We need the closure for the top of a battery module, sealed to IP55 at -10 to +50 °C. Zero is the module's middle, at the top of its walls. Sixteen M4 standoffs, 7.1 mm across, end at z = 2.8 mm inside a 16 mm wide foam gasket. They stand at x = -294, -174, -54, 66, 186 and 306 on y = 168, at x = 320.5 on y = -50 and 62, and at the same points turned by 180°. A connector nose of 28 x 100 mm, R6, rises through at (-256, 60), and a foam seal, 45 x 117 mm outside and 8 mm wide, lies round it on each face of the closure. An M5 earth stud belongs at (290, -125). The next module stands on the walls: its rim leaves 659.6 x 354 mm, and its floor lies at z = 7.7. Screw heads are 2.2 mm high. Vent gas can push from inside with 4 kPa before the relief valve opens. Volume is 100,000 a year.

A nearly flat sheet is enough, because the walls carry the stack and this part only has to seal. I pierce, bead and blank it from 1.21 mm DC01 and powder coat it, with the earth stud's seat masked.

At 657 x 352 mm it nests in the next module's rim with 1 mm at the sides and 1.3 mm at the ends. Its top lies at 4 mm, so 3.7 mm remain under the floor above, and 1.5 mm over the screw heads.

Gas at 4 kPa over the 625 x 320 mm inside the gasket lifts with 800 N, or 50 N a screw. Six beads, 194 x 20 mm and 2 mm deep, stiffen the middle against that. They are pressed downward, since upward they would use more than half of the 3.7 mm gap. The gas bends the sheet mostly across its 320 mm, and beads that run lengthwise would take at most a sixth off the bulge. So they lie across the lid, at x = ±40, ±120 and ±200 mm on y = 0, which makes the sheet about four times as stiff that way.

The screw holes are 5 mm, which gives an M4 screw 0.5 mm of play all round. The window leaves about 1 mm round the nose. The two foam seals close that gap, and each has 7.5 mm of sheet to press on.

CAD program (FreeCAD, mm):

```python
"""Lid. Here z = 0 is its underside, which lies 2.79 mm above the top of the module's walls."""

import FreeCAD as App
import Part
from FreeCAD import Vector

SHEET = 1.21
CLEAR = {3: 3.4, 4: 4.5, 5: 5.5, 6: 6.6, 8: 9}  # clearance holes by thread
LID_L = 657
LID_W = 352
GASKET_W = 16
LID_SCREW_PITCH, LID_END_PITCH, LID_STAGGER = 120, 112, 6  # staggered, so that the heads miss those that hang from the control unit, which stands on the top module
LID_SCREW_X, LID_SCREW_Y = (LID_L - GASKET_W) / 2, (LID_W - GASKET_W) / 2
LID_ROW = [LID_STAGGER + k * LID_SCREW_PITCH / 2 for k in range(-5, 6, 2)]
LID_END_ROW = [LID_STAGGER + k * LID_END_PITCH / 2 for k in (-1, 1)]
LID_SCREWS = [(s * x, s * LID_SCREW_Y) for s in (1, -1) for x in LID_ROW] + [(s * LID_SCREW_X, s * y) for s in (1, -1) for y in LID_END_ROW]
BEAD_L, BEAD_W, BEAD_R, BEAD_H, BEAD_PITCH = 190, 16, 6, 2, 80
BEADS = [(k * BEAD_PITCH / 2, 0) for k in range(-5, 6, 2)]  # they run across the lid, the way that gas bends it most
LID_STUD = (290, -125)
CONNECTOR_X, CONNECTOR_Y = -256, 60  # off centre: a tier turned round does not seat
NOSE_W = 28
NOSE_L = 100
NOSE_R = 6


def block(length, width, r, z0, z1, at=(0, 0)):
    """A block from z0 up to z1 with rounded upright edges."""
    box = Part.makeBox(length, width, z1 - z0, Vector(at[0] - length / 2, at[1] - width / 2, z0))
    upright = [e for e in box.Edges if abs(e.CenterOfMass.z - (z0 + z1) / 2) < 1e-6]
    return box.makeFillet(r, upright)


def holes(d, points, reach=10):
    """Punches through a sheet that lies on the XY plane."""
    return [Part.makeCylinder(d / 2, 2 * reach, Vector(x, y, -reach)) for x, y in points]


CONNECTOR = (CONNECTOR_X, CONNECTOR_Y)


def nose_window(play, at=CONNECTOR):
    """The opening in a sheet through which the socket's nose passes."""
    return block(NOSE_W + 2 * play, NOSE_L + 2 * play, NOSE_R + play, -10, 10, at)


def bead(z, at):
    """A bead along y that has its full size from z up and narrows at 45 degrees below it."""
    body = block(BEAD_W + 2 * BEAD_H, BEAD_L + 2 * BEAD_H, BEAD_R + BEAD_H, z - BEAD_H, z + SHEET, at)
    rim = [e for e in body.Edges if abs(e.CenterOfMass.z - (z - BEAD_H)) < 1e-6]
    return body.makeChamfer(BEAD_H, rim)


lid = block(LID_L, LID_W, 4, 0, SHEET)
lid = lid.multiFuse([bead(0, p) for p in BEADS]).removeSplitter()
lid = lid.cut([bead(SHEET, p) for p in BEADS])
lid = lid.cut([nose_window(1)] + holes(CLEAR[4] + 0.5, LID_SCREWS) + holes(5, [LID_STUD]))

result = lid.removeSplitter()
Part.show(result)
```
